Two inductive switches tell a water monitor's controller that the head has panned 60° to either side, and this part carries them on the head. Take the pan axis as origin, x forward and y left, with heights from the tips of two fixed 5 mm steel pins; these stand on a 36.5 mm radius, 75° either side of straight ahead. The switches are M5 × 0.5, 25 mm long, and sense at up to 1.5 mm. The head's flat front face is at x = 30 mm, from y −32 to 35 and upward from height 1. A cast cover, with its inner face at x = 46 mm, also needs a fixing point here, at y = 49 mm and height 14. Behind that point the head carries an upright gear motor, 36 mm in diameter, with its axis at x = 13.9 and y = 52 mm and its lower end at height 2.5. Spray may get in; 50 a year.

When the head has turned 60°, a pin that started at 75° lies 15° from the head's front. The switches therefore stand at ±15° on the 36.5 mm radius, at x = 35.3 and y = ±9.4 mm. They are threaded through the bar and locked from above, set 1 mm over the pins.

One milled 6061 bar, 14 mm high and 85 mm long, does both jobs. Two M4 screws, 44 mm apart and sunk 4 mm, hold it to the head.

The cover's fixing point lies 14 mm beyond the head's edge, so the bar runs on past it. There it steps forward by 3 mm, front and back, so that its back clears the motor by 1.1 mm. The bar is 13 mm deep on either side of the step, and thins to 10 mm within it. Only this end touches the cover, and it has an M5 thread for its screw. The rest stays 3 mm behind the cover. Anodising protects it against spray.

The part in FreeCAD (millimetres):

```python
"""Sensor bar. Holds the pan's limit switches and the front cover; its origin lies on the pan axis, level with the bar's underside, 7 mm above the pins' tips.

The heights in BAR_Z and BEAM_SCREW count from the floor, 471 mm below those tips.
"""

import FreeCAD as App
import Part
from FreeCAD import Vector
from math import cos, radians, sin

CLEAR = {3: 3.4, 4: 4.5, 5: 5.5, 6: 6.6, 8: 9.0, 10: 11.0}
CAP_HEAD = {3: 5.5, 4: 7.0, 5: 8.5, 6: 10.0, 8: 13.0, 10: 16.0}
PAN_RANGE = (-60, 60)
LIMIT_R = 36.5
LIMIT_ANGLE = 75
SENSOR_D = 5
HEAD_Y = (-32, 35)
BAR_X, BAR_Y, BAR_Z, BAR_SCREW = (30, 46), (-28, 57), (478, 492), 22
BEAM_SCREW = (49, 485)
X, Z = Vector(1, 0, 0), Vector(0, 0, 1)


def polar(r, angle, centre=(0, 0)):
    return (centre[0] + r * cos(radians(angle)), centre[1] + r * sin(radians(angle)))


def drill(shape, places, z_dir, d, depth):
    """Holes from each place down its z axis."""
    return shape.cut([Part.makeCylinder(d / 2, depth, p, -z_dir) for p in places])


def counterbore(shape, places, z_dir, d, depth, sunk):
    shape = drill(shape, places, z_dir, CLEAR[d], depth)
    return drill(shape, places, z_dir, CAP_HEAD[d] + 1, sunk)


def on(height, points):
    return [Vector(*p, height) for p in points]


PAN_SENSORS = [polar(LIMIT_R, s * (LIMIT_ANGLE - PAN_RANGE[1])) for s in (-1, 1)]

height = BAR_Z[1] - BAR_Z[0]
corners = on(0, [(BAR_X[0], BAR_Y[0]), (BAR_X[1] - 3, BAR_Y[0]), (BAR_X[1] - 3, 39), (BAR_X[1], 41), (BAR_X[1], BAR_Y[1]), (BAR_X[0] + 3, BAR_Y[1]),
                 (BAR_X[0] + 3, HEAD_Y[1]), (BAR_X[0], HEAD_Y[1] - 2)])
bar = Part.Face(Part.makePolygon(corners + corners[:1])).extrude(Z * height)

# the two inner corners of the step
bends = on(height / 2, [(BAR_X[1] - 3, 39), (BAR_X[0] + 3, HEAD_Y[1])])
bar = bar.makeFillet(3.2, [e for e in bar.Edges if any(e.CenterOfMass.distanceToPoint(p) < 1e-3 for p in bends)])

bar = drill(bar, on(height, PAN_SENSORS), Z, SENSOR_D, height)
bar = counterbore(bar, [Vector(BAR_X[1] - 3, s * BAR_SCREW, height / 2) for s in (-1, 1)], X, 4, 13, 4)
bar = drill(bar, [Vector(BAR_X[1], BEAM_SCREW[0], height / 2)], X, 5, 13)

result = bar
Part.show(result)
```
